On one side of a robot's wrist, a steel trunnion sits in a machined face with its 84 mm flange flush, and needs a cover that keeps it in its seat and keeps dirt out. Measured from the trunnion's axis, the face has four M8 threads, 16 mm deep in aluminium, at ±30 and ±42 mm, and its round boss is 178 mm across. The trunnion's bearing floats, so there is little thrust, but the wrist does brush against fixtures in an oily hall. We need 400 a year.

Little thrust and a few knocks call for a plain solid disc. It is turned from a slug of 6061-T6, which is light at the end of the arm and needs no tooling at 400 a year.

At 176 mm across it covers the boss to within 1 mm of its edge. The flat underside bears on the face and on the trunnion's flange together. The thickness is 15 mm in the middle, and the rim slopes down to 5 mm so that a fixture slides off instead of catching.

The screws lie 51.6 mm from the axis. Their 14 mm counterbores end at 58.6 mm, inside the flat top of 62 mm radius. They are 9 mm deep, because at 7 mm the 8 mm heads would stand 1 mm proud, and a fixture that slides up the rim could catch on them. The heads lie 1 mm below the top, with 6 mm of metal under them, and M8 × 20 screws have 14 mm of thread in the 16 mm that the face offers.

The part in build123d (millimetres):

```python
"""Wrist cap."""

from typing import NamedTuple
from build123d import *

X, Y, Z = Vector(1, 0, 0), Vector(0, 1, 0), Vector(0, 0, 1)
EDGE = 0.5  # chamfer on turned edges
PITCH = {3: 0.5, 4: 0.7, 5: 0.8, 6: 1, 8: 1.25, 10: 1.5, 12: 1.75, 16: 2, 20: 2.5}
CLEAR = {3: 3.4, 4: 4.5, 5: 5.5, 6: 6.6, 8: 9, 10: 11, 12: 13.5, 16: 17.5, 20: 22}
COUNTERBORE = {5: 10, 6: 11, 8: 14, 10: 17, 12: 20, 16: 26}
POINT = 0.3  # height of a 118 degree drill point, in diameters


def corners(dx, dy, x=0, y=0):
    return [(x + i * dx, y + j * dy) for i, j in ((1, 1), (-1, 1), (-1, -1), (1, -1))]


def face(origin, normal, across=None):
    """A plane whose normal points out of the metal."""
    normal = Vector(normal)
    return Plane(origin, across or (Y if abs(normal.X) > 0.9 else X), normal)


def level(z, way=1):
    return face((0, 0, z), Z * way)


def outline(points, radius=0, on=Plane.XY):
    """A sketch: a polygon with rounded corners."""
    sketch = Face(Wire.make_polygon([(*p, 0) for p in points]))
    if sketch.normal_at().Z < 0:
        sketch = Face(Wire.make_polygon([(*p, 0) for p in reversed(points)]))
    return on * (sketch.fillet_2d(radius, sketch.vertices()) if radius else sketch)


def half_section(points, on=Plane.XY, radius=0):
    """A sketch of (radius, height) points, to be revolved about the plane's normal. radius rounds the corners that lie off the axis."""
    sketch = outline(points)
    return on * (Plane.XZ * (sketch.fillet_2d(radius, [v for v in sketch.vertices() if v.X > 0]) if radius else sketch))


def spin(points, on=Plane.XY, mode=Mode.ADD, radius=0):
    revolve(half_section(points, on, radius), Axis(on.origin, on.z_dir), mode=mode)


class Holes(NamedTuple):
    """Drilled holes in a face. tap: (size, length of thread); sink: (diameter, depth) of a counterbore; fine: a pitch that isn't the coarse one; cone: diameter of a countersink."""
    face: Plane
    spots: list
    d: float
    depth: float
    tap: tuple = None
    sink: tuple = None
    reamed: bool = False
    fine: float = None
    cone: float = None

    @property
    def pitch(self):
        return self.fine or PITCH[self.tap[0]]

    def places(self):
        """Where the head of a screw bears."""
        return [self.face.location * Pos(x, y, -self.sink[1] if self.sink else 0) for x, y in self.spots]

    def threads(self):
        ends = [(self.face.from_local_coords((x, y, 0)), self.face.from_local_coords((x, y, -self.tap[1]))) for x, y in self.spots]
        return [{"male": False, "d": self.tap[0], "pitch": self.pitch, "from": list(a), "to": list(b)} for a, b in ends]


def clearance(on, spots, size, depth, sunk=0):
    return Holes(on, spots, CLEAR[size], depth + 1, sink=(COUNTERBORE[size], sunk) if sunk else None)


def drill(*groups):
    tools = []
    for h in groups:
        mouth, length = h.sink or h.tap or (h.d, 0)
        step = [(mouth / 2, -length), (h.d / 2, -length)] if length else []
        if h.cone:
            mouth, step = h.cone, [(h.cone / 2, 0), (h.d / 2, (h.d - h.cone) / 2)]
        section = [(0, 1), (mouth / 2, 1), *step, (h.d / 2, -h.depth), (0, -h.depth - POINT * h.d)]
        tool = Solid.revolve(half_section(section), 360, Axis.Z)
        tools += [h.face.location * Pos(x, y) * tool for x, y in h.spots]
    add(tools, mode=Mode.SUBTRACT)


CAP_SPOTS = corners(30, 42)
CAP_RADIUS, CAP_HEIGHT = 88, 15
WRIST_CAP = [(0, 0), (CAP_RADIUS - EDGE, 0), (CAP_RADIUS, EDGE), (CAP_RADIUS, 5), (84, 9), (74, 13), (62, CAP_HEIGHT), (0, CAP_HEIGHT)]
CAP_HOLES = clearance(level(CAP_HEIGHT), CAP_SPOTS, 8, CAP_HEIGHT, 9)  # the heads lie 1 below the top, so that no fixture catches on them

with BuildPart() as p:
    spin(WRIST_CAP)
    drill(CAP_HOLES)

result = p.part
```
